- Carries the turning bell of a small drone motor and centres its propeller.
- Datum: the motor's mounting face, z toward the propeller.
- Two ball bearings, bore 2 mm, inner rings 2.8 mm across, at z = 0 to 2 and 5.6 to 7.6. They must lie flat against whatever locates them.
- The bell's hub has a 2.00 mm bore from z = 7.9 to 10 and must not slip.
- The propeller sits on the bell at z = 10, with a bore of 1.55 mm and a hub 5 mm thick. Its own screws carry the torque.
- Thrust of 1.9 N, either way along z, since some motors hang. Up to 73,700 rpm.
- End float of 0.1 to 0.2 mm. The rotor must come out for new bearings.
- Below z = 0 there is a hole 4.6 mm wide and 2.5 mm deep.
- 12,000 a year.

End float must not depend on how far the bell is pressed, so both faces that limit it are on the shaft itself. A collar 2.8 mm across and 0.3 mm thick fills the space between upper bearing and bell. The bell is pressed down to it, and the collar bears on the inner ring alone.

At the other end a groove, 1.5 mm in diameter and 0.5 mm wide, takes a 0.4 mm E-clip under a 0.3 mm washer. That leaves 0.15 mm of float, and the clip comes off for new bearings. The tail ends at z = -1.6, inside the hole.

Under the collar the shaft is relieved by 0.05 mm over 0.5 mm, so the bearing's corner clears and the ring lies flat.

The bell's seat is 2.02 mm, a 0.02 mm press. Above it a 1.5 mm stud stands 4 mm into the propeller.

Stainless steel 420 is turned from wire of the collar's diameter, then hardened and ground for the bearings.

The model, in build123d:

```python
"""Shaft."""

from build123d import *

SEAT_Z = 10
CEILING_Z = 7.9
RACE_D = 2.8
SHIM_T = 0.3
CLIP_GROOVE_D = 1.5
CLIP_T = 0.4
GROOVE_W = 0.5  # the narrowest grooving blade
UNDERCUT = 0.05  # one blade wide, under the collar: it clears the upper bearing's corner, so that its ring lies flat
SHAFT_COLLAR_T, END_FLOAT = 0.3, 0.15  # the bell is pressed home on the collar, so the shaft alone sets the float
CLIP_Z = -SHIM_T - END_FLOAT - CLIP_T
SHAFT_D, SHAFT_TAIL, STUD_D, STUD_L = 2, -1.6, 1.5, 4
SHAFT_HEAD_D = 2.02


def turned(points):
    """A half section through (radius, z) points, to be revolved about z."""
    with BuildSketch(Plane.XZ) as section:
        Polygon(*points, align=None)
    return section.sketch


r, head, groove, stud, edge, tip = SHAFT_D / 2, SHAFT_HEAD_D / 2, CLIP_GROOVE_D / 2, STUD_D / 2, 0.15, SEAT_Z + STUD_L
neck, collar = r - UNDERCUT, CEILING_Z - SHAFT_COLLAR_T
with BuildPart() as shaft:
    revolve(turned([(0, SHAFT_TAIL), (r - edge, SHAFT_TAIL), (r, SHAFT_TAIL + edge), (r, CLIP_Z), (groove, CLIP_Z), (groove, CLIP_Z + GROOVE_W), (r, CLIP_Z + GROOVE_W),
                    (r, collar - GROOVE_W), (neck, collar - GROOVE_W), (neck, collar), (RACE_D / 2, collar), (RACE_D / 2, CEILING_Z), (head, CEILING_Z), (head, SEAT_Z - 2 * edge),
                    (stud, SEAT_Z - edge / 3), (stud, tip - edge), (stud - edge, tip), (0, tip)]), Axis.Z)

result = shaft.part
```
